A motor beside a robot's forearm drives a hollow reducer through a pair of spur gears, and this is the gear on the reducer. The reducer's input ends in a flange of 54 mm diameter with six M4 threads on a 45 circle. Its end face stands 7 mm clear of the reducer's case. From that end face, the gear may stand up to 10 mm out, where a rubber seal lip of up to 36 mm diameter rubs on it. Outside the lip, screw heads have another 9.5 mm before they meet the housing's lid. A fixed tube of 26.6 mm runs through the middle. The mating pinion has module 1, 47 teeth and a width of 13 mm, and its axis is 54 mm away. The gear turns at up to 3,750 rpm in grease, with a peak torque of 4.9 N m, and play must stay small because the arm positions a tool. We make 200 drives a year.

A centre distance of 54 mm and a 47-tooth pinion leave 61 teeth. Both numbers are prime, so every tooth meets every other and wear spreads evenly. The peak force is 4.9 / 0.0305 = 160 N, about 30 MPa at the root of a tooth 13 mm wide, so strength is ample and wear decides. The gear is turned, drilled and hobbed from case-hardening steel, then hardened.

A recess 54 mm across and 3 mm deep centres it on the flange, and is ground after hardening so that the teeth run true. It also lets the 13 mm width fit with only 10 mm standing out. The 28 mm bore clears the tube by 0.7 mm all round. The M4 heads reach in to 38 mm diameter, which leaves the flat face inside them to the seal lip. Teeth are thinned by 0.08 mm for running play.

The part in CadQuery (millimetres):

```python
"""Axis 4 gear. The flange's end face lies on z = 3, and z points away from the reducer."""

import math
import cadquery as cq

CLEAR = 4.5  # ISO 273 medium, M4
EDGE = 0.5  # lead-in on seats, spigots and shaft ends

# strain wave, hollow unit 32
IN_D, IN_PCD = 54, 45

MODULE, TEETH, WIDTH = 1, 61, 13
BACKLASH = 0.08
GEAR_RECESS = 3
BORE = 28
TIP_EDGE = 0.3


def polar(r, degrees):
    return r * math.cos(math.radians(degrees)), r * math.sin(math.radians(degrees))


def involute(module, teeth, count=4):
    """One flank from root to tip, as (radius, degrees from the middle of the tooth); pressure angle 20."""
    pitch = module * teeth / 2
    base, root, tip = pitch * math.cos(math.radians(20)), pitch - 1.25 * module, pitch + module
    unrolled = lambda r: math.tan(a := math.acos(min(base / r, 1))) - a
    half = (math.pi * module / 2 - BACKLASH) / (2 * pitch) + unrolled(pitch)
    return [(r, math.degrees(half - unrolled(r))) for r in (root + (tip - root) * k / count for k in range(count + 1))]


# A turned blank
tip_r, seat_r, bore_r = MODULE * (TEETH + 2) / 2, IN_D / 2, BORE / 2
blank = (
    cq.Workplane("XZ")
    .polyline([
        (tip_r - TIP_EDGE, 0),
        (tip_r, TIP_EDGE),
        (tip_r, WIDTH - TIP_EDGE),
        (tip_r - TIP_EDGE, WIDTH),
        (bore_r + EDGE, WIDTH),
        (bore_r, WIDTH - EDGE),
        (bore_r, GEAR_RECESS + EDGE),
        (bore_r + EDGE, GEAR_RECESS),
        (seat_r, GEAR_RECESS),
        (seat_r, EDGE),
        (seat_r + EDGE, 0),
    ])
    .close()
    .revolve(360, (0, 0, 0), (0, 1, 0))
)

# with its teeth; one points along x
flank, step = involute(MODULE, TEETH), 360 / TEETH
near = [polar(r, a) for r, a in flank]
far = [polar(r, step - a) for r, a in flank]
gap = (
    cq.Workplane("XY")
    .moveTo(*near[0])
    .spline(near[1:], includeCurrent=True)
    .lineTo(*polar(flank[-1][0] + MODULE, step / 2))
    .lineTo(*far[-1])
    .spline(far[-2::-1], includeCurrent=True)
    .close()
    .extrude(WIDTH)
)
gaps = cq.Workplane("XY").polarArray(0, 0, 360, TEETH).eachpoint(gap.val())
wheel = blank.cut(gaps)

result = (
    wheel.copyWorkplane(cq.Workplane("XY", origin=(0, 0, WIDTH)))
    .polarArray(IN_PCD / 2, 0, 360, 6)
    .hole(CLEAR, WIDTH)
)
```
